This is the iron of an induction motor's rotor, running at 2,800 rpm on 50 Hz. It turns in a stator with a 44.7 mm bore, 24 slots and a length of 70 mm, and must match that length. It is pressed onto an 18.03 mm shaft seat against a 19.4 mm collar.

Our foundry will cast the cage through it in A380, because it cannot cast pure aluminium. The motor calculation asks for at least 340 mm² of bar section in total. The end rings cover radii from 12.5 to 21.5 mm, and every bar must run into them. The molten metal must not leak into the air gap. The torque should be even, without cogging. The yearly number is 8,000.

Alternating flux asks for thin sheet, so the core is a stack of 0.5 mm M400-50A, stamped and interlocked to 70 mm. The outside is ground to 44 mm, which leaves an air gap of 0.35 mm. The bore is 18 mm, for a 0.03 mm press on the shaft.

A380 conducts poorly, hence the large bars. Eighteen slots of about 20 mm² give some 357 mm². Each is drop-shaped, 3.6 mm wide outside and 2 mm inside, so the teeth between them stay about 3.2 mm wide all the way down. The slots lie between radii of 13.8 and 21.3 mm, inside the end rings.

They are closed by a 0.7 mm bridge, which keeps the cast metal in and lets the core be ground before casting. The stack is twisted by 15°, one stator slot, so that a bar never passes a whole slot at once and the torque stays even.

The model, in build123d:

```python
"""Rotor core."""

from build123d import *

CORE_L = 70
ROTOR_D = 44
ROTOR_BORE = 18
BARS = 18
SKEW = 15
BAR_HEAD_D, BAR_HEAD_R, BAR_FOOT_D, BAR_FOOT_R = 3.6, 19.5, 2, 14.8


def section(*points):
    """A face through (radius, z) points, to be revolved about z."""
    with BuildSketch(Plane.XZ) as sketch:
        Polygon(*points, align=None)
    return sketch.sketch


def ring(outer, inner, height):
    with BuildPart() as part:
        revolve(section((inner / 2, 0), (outer / 2, 0), (outer / 2, height), (inner / 2, height)), Axis.Z)
    return part.part


def cage_bars():
    """Drop-shaped between parallel teeth, and skewed by one stator slot."""
    head, foot = BAR_HEAD_D / 2, BAR_FOOT_D / 2
    with BuildSketch() as slot:
        with BuildLine():
            outer = ThreePointArc((BAR_HEAD_R, -head), (BAR_HEAD_R + head, 0), (BAR_HEAD_R, head))
            inner = ThreePointArc((BAR_FOOT_R, foot), (BAR_FOOT_R - foot, 0), (BAR_FOOT_R, -foot))
            Line(outer @ 1, inner @ 0)
            Line(inner @ 1, outer @ 0)
        make_face()
    with BuildPart() as bar:
        add(Solid.extrude_linear_with_rotation(slot.face(), (0, 0, 0), (0, 0, CORE_L), SKEW))
    return [Rot(0, 0, 360 * i / BARS) * bar.part for i in range(BARS)]


# ground before its cage is cast; a motor maker skims the finished rotor on its shaft
with BuildPart() as core:
    add(ring(ROTOR_D, ROTOR_BORE, CORE_L))
    add(cage_bars(), mode=Mode.SUBTRACT)

result = core.part
```
